Main member of a sprayer's folding wing. Distances run outward from the hinge axis; the member's centre lies 95 mm above it.

Two hinge lugs lap its front and rear faces from −30 to 130. A cylinder lug stands on top from 80 to 210. Hangers for the spray bar, 40 mm square, are welded underneath at 483 and 1,483, and a wheel's stub, 50 mm wide, to the rear at 1,420. Clamped from front to rear by M12 bolts are a lashing plate (454 and 486) and a camera mast (970 and 1,130). A tilt sensor is screwed to the rear face with two M4 at 1,296 and 1,344.

The wing weighs 84 kg, centred at 1,080. A blocked cylinder can bring 1,950 N m. Left and right wings should share one part. 80 a year, outdoors.

Lugs on two faces, a third on top and hangers below call for a square box. I take 80 × 80 × 4 S355, sawn to 1,680 mm, from 65 mm inside the hinge to 1,615 mm outside it.

The wing's weight gives 84 × 9.81 × 1.08 = 890 N m, or 32 MPa over 28,000 mm³. A blocked cylinder gives 70 MPa. Beyond the cylinder's lug the weight bends the beam by only about 2 mm at its tip, so the spray bar stays nearly straight.

M12 bolts would crush an open box. Their four holes are 18 mm through both walls, to take welded-in spacer tubes. They sit at mid-height, where the walls are least stressed. The 4 mm wall is thick enough to tap M4 directly for the sensor. Beyond the sensor the box stays undrilled: nothing is bolted there, and a hole would let in rain. An 11 mm one at 1,450 would even reach 0.5 mm under the edge of the wheel's stub, right through its weld.

All holes are on the centreline, so the same piece, turned over, serves the other wing. It is jig-drilled, welded and powder coated.

The part in CadQuery (millimetres):

```python
"""Wing beam.

x runs outward from the beam's inner end, 65 mm inside the hinge axis; y = z = 0 is the beam's centre, and its rear face is at -y.
The constants for places along the wing count from the machine's middle, with the hinge axis at 950.
"""

import cadquery as cq

BEAM_TUBE = (80, 80, 3)
HEAVY_TUBE = (80, 80, 4)
BEAM = BEAM_TUBE[0]
SPACER_TUBE = {6: (10, 1.5), 10: (15, 2), 12: (18, 2.5)}  # round a bolt of that size, welded into a box section and dressed flush
MODULE = 2000
WING_X = (885, 2565)
LOCK_X = 1420
LOCK_SCREWS = 32
TILT_X, TILT_SCREWS = 2270, 48  # tilt sensor: its middle, and the distance between its two screws
MAST_BOLTS = 160


def box_section(tube, length):
    width, height, wall = tube
    outer = cq.Workplane("YZ").rect(width, height).extrude(length).edges("|X").fillet(2 * wall)
    inner = cq.Workplane("YZ").rect(width - 2 * wall, height - 2 * wall).extrude(length).edges("|X").fillet(wall)
    return outer.cut(inner)


def drill(diameter, spots, depth):
    """Drills for the beam, from its rear face towards +y."""
    rear = cq.Workplane("XZ", origin=(0, -BEAM / 2, 0))
    return rear.pushPoints(spots).circle(diameter / 2).extrude(-depth)


def pair(distance):
    return (-distance / 2, distance / 2)


WING_BOLTS = [middle + x for middle, span in ((LOCK_X, LOCK_SCREWS), (MODULE, MAST_BOLTS)) for x in pair(span)]

root = WING_X[0]
result = (
    box_section(HEAVY_TUBE, WING_X[1] - root)
    .cut(drill(SPACER_TUBE[12][0], [(x - root, 0) for x in WING_BOLTS], BEAM))
    .cut(drill(4, [(TILT_X + x - root, 0) for x in pair(TILT_SCREWS)], 10))  # through the rear wall only
)
```
